Our drone's upper rotors turn on a shaft that stands still. Please design the shaft; four per machine, 80,000 a year.

Heights are from the motor's mounting face. The motor's base grips the shaft from 1 to 22 mm, in a 24.95 mm bore, as a press fit. Two 6805 bearings (25 mm bore, 7 mm wide) sit at 24 to 31 mm and at 70 to 77 mm, the inner rings a light push fit. A 1 mm shim lies on the upper one, then a DIN 471 circlip for 25 mm. A cover over the rotor's hub limits the height to 81.6 mm.

The rotor lifts with up to 178 N, which reaches the shaft through the upper bearing and the circlip. In fast flight allow 12 N m of bending from uneven lift. Motor torque doesn't pass through the shaft. Weight matters, since it sits at the end of an arm.

The loads are light and the weight sits at an arm's tip, so I turn it from 7075-T6 as a tube, 25 mm outside and 18 mm inside. It weighs about 53 g; solid it would be about 110 g. Bending is no concern: 12 N m over a section modulus of 1,122 mm³ is 11 MPa.

One nominal diameter serves the press fit and both bearings, held to ±0.009 mm at the press fit. For the bearings that band reaches too high: a 6805's bore may be 0.010 mm under size, so a ring could be 0.019 mm tight, which is no light push fit. Above the collar the shaft is therefore turned to h6, 0 to -0.013 mm. Both bands apply after anodising. Between base and lower bearing is a collar 28 mm across and 2 mm high. It stops the shaft against the base and gives the bearing's inner ring a shoulder.

The circlip's groove is 23.9 mm across and 1.3 mm wide, starting at 78 mm, just above the shim. Lift of 178 N on its 0.55 mm step is about 4 MPa. The shaft ends at 81 mm with a small chamfer. It is anodised against corrosion.

CAD program (FreeCAD, mm):

```python
"""Upper motor shaft."""

import FreeCAD as App
import Part
from FreeCAD import Vector

SHAFT_D, SHAFT_BORE, SHAFT_ENDS, STUB_D, BASE_HUB = 25, 18, (81, 129), 24, 22
BEARING_Z = (24, 70)
CIRCLIP_Z = 78.05
CIRCLIP_GROOVE = 23.9
STUB_GROOVE, STUB_KEY, STUB_KEY_D = 123, 115, 4  # only for the lower motor's shaft, which isn't made here


def box(x0, x1, y0, y1):
    return [(x0, y0), (x1, y0), (x1, y1), (x0, y1)]


def turn(profile):
    """A half section (radius, z) revolved about z."""
    points = [Vector(r, 0, z) for r, z in profile]
    face = Part.Face(Part.makePolygon(points + points[:1]))
    return face.revolve(Vector(0, 0, 0), Vector(0, 0, 1), 360)


def ring(bore, outside, z0, z1):
    return turn(box(bore / 2, outside / 2, z0, z1))


def shaft_profile(lower):
    """The outside of a fixed hollow shaft. lower=True would give the lower motor's longer shaft, which isn't made here."""
    r, end = SHAFT_D / 2, SHAFT_ENDS[lower]
    tip = [(r, SHAFT_ENDS[0] - 0.5), (STUB_D / 2, SHAFT_ENDS[0])] + [(STUB_D / 2, end - 0.5), (STUB_D / 2 - 0.5, end)] * lower
    return [(r - 0.5, 1), (r, 1.5), (r, BASE_HUB), (r + 1.5, BASE_HUB), (r + 1.5, BEARING_Z[0]), (r, BEARING_Z[0]), *tip]


lower = False

shaft = turn([(SHAFT_BORE / 2, 1), *shaft_profile(lower), (SHAFT_BORE / 2, SHAFT_ENDS[lower])])
shaft = shaft.cut(ring(CIRCLIP_GROOVE, 30, CIRCLIP_Z - 0.05, CIRCLIP_Z + 1.25))
if lower:
    shaft = shaft.cut(ring(STUB_D - 2, 30, STUB_GROOVE, STUB_GROOVE + 3))
    shaft = shaft.cut(Part.makeCylinder(STUB_KEY_D / 2, 2 * SHAFT_D, Vector(0, -SHAFT_D, STUB_KEY), Vector(0, 1, 0)))

result = shaft
Part.show(result)
```
